- Chassis-side plate of a 100 mm mecanum wheel; with its partner it traps twelve rollers.
- Datum: wheel axis and mid-plane, z toward the chassis.
- Roller centres: radius 42.8, every 30°, at z = 0. The roller at (42.8, 0) leans 45° toward −y as z rises.
- Roller cores are 38 long, 6.2 across at the ends, and need 0.3 end play each way. Their pins are 3 × 45, fixed. Their TPU tyres are 37 long, 14.4 across in the middle and 10.6 at the ends, with the end edges chamfered 0.8, and must run clear.
- Hub barrel: radius 23.8, ending at z = 16.
- Six hub bosses: faces at z = 13, radius 30.5, every 60° from the first roller, with through holes for 2.9 mm screws driven from this side.
- Load: up to 34 N along one roller at motor stall.
- Room: below radius 50, where the rollers touch the floor; z below 29.
- Indoor floors, grit.
- 2,000 a year.

Twelve slanted seats and pin pockets in one piece would be slow to machine, and the count repeats every year, so the plate is moulded in PA6-GF30.

It is a low dome from z = 12.5 to 22, with a wall of 2.2 mm over most of it. The lobes between the vees are solid: even with a scoop in each they are about 5 mm at the thickest, and can sink or hide voids behind the roller seats. Cut some of the first mouldings open there, and set the packing pressure by them. At the rim the scoops leave 1.1 mm over the vees. Its radius of 48.8 leaves 1.2 mm to the floor. Each roller end has a vee whose seat is 19.3 mm from the roller's centre: half the core plus 0.3 of play. Pin pockets are 3.1 mm wide and open toward the mid-plane, so the pins are laid in and trapped when the wheel closes.

Six bosses meet the hub's at z = 13. Their screw heads sit at z = 16, in wells 6 mm below the face, clear of the chassis. Webs tie the bosses to the hub's seat.

The rim leans 4°, so that the mould's halves can shut on that cone inside the vees. Main inside corners of the wall have 1.1 mm radii.

The part in CadQuery (millimetres):

```python
"""Inner plate right."""

import math
import cadquery as cq

WHEEL_R = 50
ROLLERS = 12
ROLLER_SLANT = 45
ROLLER_R = 7.2
ROLLER_END_R = 5.3
ROLLER_CIRCLE = WHEEL_R - ROLLER_R
CORE_L = 38
PIN_D = 3
PIN_L = 45
PLATE_R, PLATE_FACE, PLATE_LOBE, PLATE_WALL = 48.8, 22, 12.5, 2.2
RIM_TOP, RIM_DRAFT = 18.6, 4  # the mould's halves shut on the rim's cone, in the rollers' vees
WALL_ROOT = 1.1
HUB_R = 24
HUB_END = 16
HUB_BOSS = (-13, 8)
WHEEL_SCREWS, WHEEL_SCREW_R, WHEEL_SCREW_SEAT = 6, 30.5, 16


def plate_form(hand):
    """The outside of a side plate, still solid: a low dome with a conical mouth for the hub and a scoop in each lobe."""
    rim = (PLATE_R - (RIM_TOP - PLATE_LOBE) * math.tan(math.radians(RIM_DRAFT)), RIM_TOP)
    form = (
        cq.Workplane("XZ")
        .moveTo(34, PLATE_FACE)
        .lineTo(HUB_R + 2.7, PLATE_FACE)
        .lineTo(HUB_R + 0.1, HUB_END)
        .lineTo(HUB_R + 0.05, PLATE_LOBE)
        .lineTo(PLATE_R, PLATE_LOBE)
        .lineTo(*rim)
        .threePointArc((41.5, 21.1), (34, PLATE_FACE))
        .close()
        .revolve(360, (0, 0, 0), (0, 1, 0))
    )
    scoops = (
        cq.Workplane("XY", origin=(0, 0, 22.3))
        .polarArray(PLATE_R + 0.3, hand * 2, 360, ROLLERS)
        .sphere(7.3, combine=False)
    )
    return form.cut(scoops)


def plate_shell(hand):
    """A side plate, hollowed, with a vee for each roller's end and an open pocket for each pin."""
    lean, seat = math.radians(ROLLER_SLANT), CORE_L / 2 + 0.3

    def turned(along, across):
        return (
            hand * (along * math.sin(lean) - across * math.cos(lean)),
            along * math.cos(lean) + across * math.sin(lean),
        )

    hollow = (
        cq.Sketch()
        .polygon([
            (HUB_R + 2.1, PLATE_LOBE),
            (HUB_R + 2.2, HUB_END),
            (HUB_R + 3.9, PLATE_FACE - PLATE_WALL),
            (35, PLATE_FACE - PLATE_WALL),
            (41.5, 18.7),
            (42, PLATE_LOBE),
            (HUB_R + 2.1, PLATE_LOBE),
        ])
        .vertices(">>X[2] or >>X[4]")
        .fillet(WALL_ROOT)
    )
    plate = plate_form(hand).cut(
        cq.Workplane("XZ").placeSketch(hollow).revolve(360, (0, 0, 0), (0, 1, 0))
    )

    vee = (
        cq.Workplane("YZ", origin=(36, 0, 0))
        .polyline([
            turned(seat, ROLLER_END_R - 0.6),
            turned(seat - 1.2, ROLLER_END_R + 0.6),
            turned(7, ROLLER_R + 0.7),
            turned(7, -ROLLER_R),
            turned(seat, -ROLLER_R),
        ])
        .close()
        .extrude(14)
    )
    roller_plane = cq.Plane(
        origin=(ROLLER_CIRCLE, 0, 0),
        xDir=(1, 0, 0),
        normal=(0, hand * math.sin(lean), math.cos(lean)),
    )
    pin = (
        cq.Workplane(roller_plane)
        .workplane(offset=seat - 2)
        .circle(PIN_D / 2 + 0.05)
        .extrude(PIN_L / 2 - seat + 2.1)
    )
    start = turned(seat - 2, 0)
    end, drop = turned(PIN_L / 2 + 0.1, 0), turned(PIN_L / 2 + 0.1, -PIN_D / 2 - 0.05)
    slot = (
        cq.Workplane("YZ", origin=(ROLLER_CIRCLE, 0, 0))
        .polyline([start, end, drop, (drop[0] + hand * 0.1, PLATE_LOBE - 1), (start[0], PLATE_LOBE - 1)])
        .close()
        .extrude(PIN_D / 2 + 0.05, both=True)
    )
    room = vee.union(pin).union(slot)
    for k in range(ROLLERS):
        plate = plate.cut(room.rotate((0, 0, 0), (0, 0, 1), k * 360 / ROLLERS))
    return plate


def screw_cones(r1, r2, height, z):
    cone = cq.Solid.makeCone(r1, r2, height)
    return (
        cq.Workplane("XY", origin=(0, 0, z))
        .polarArray(WHEEL_SCREW_R, 0, 360, WHEEL_SCREWS)
        .eachpoint(lambda loc: cone.moved(loc), True)
    )


def screw_wells():
    return screw_cones(2.85, 3, 7, WHEEL_SCREW_SEAT)


hand = -1
boss_height = PLATE_FACE - 1 + HUB_BOSS[0]

# webs tie the bosses to the hub's seat
webs = (
    cq.Workplane("XY", origin=(0, 0, -HUB_BOSS[0]))
    .polarArray(WHEEL_SCREW_R - 2.5, 0, 360, WHEEL_SCREWS)
    .rect(5, 8)
    .extrude(boss_height, taper=-1)
)
screw_holes = (
    cq.Workplane("XY", origin=(0, 0, -HUB_BOSS[0]))
    .polarArray(WHEEL_SCREW_R, 0, 360, WHEEL_SCREWS)
    .circle(1.6)
    .extrude(10)
)
hub_mouth = (
    cq.Workplane("XZ")
    .polyline([(0, HUB_END), (HUB_R + 0.1, HUB_END), (HUB_R + 2.7, PLATE_FACE), (0, PLATE_FACE)])
    .close()
    .revolve(360, (0, 0, 0), (0, 1, 0))
)

result = (
    plate_shell(hand)
    .union(webs)
    .union(screw_cones(4.2, 4.4, boss_height, -HUB_BOSS[0]))
    .cut(screw_holes)
    .cut(screw_wells())
    .cut(hub_mouth)
)
```
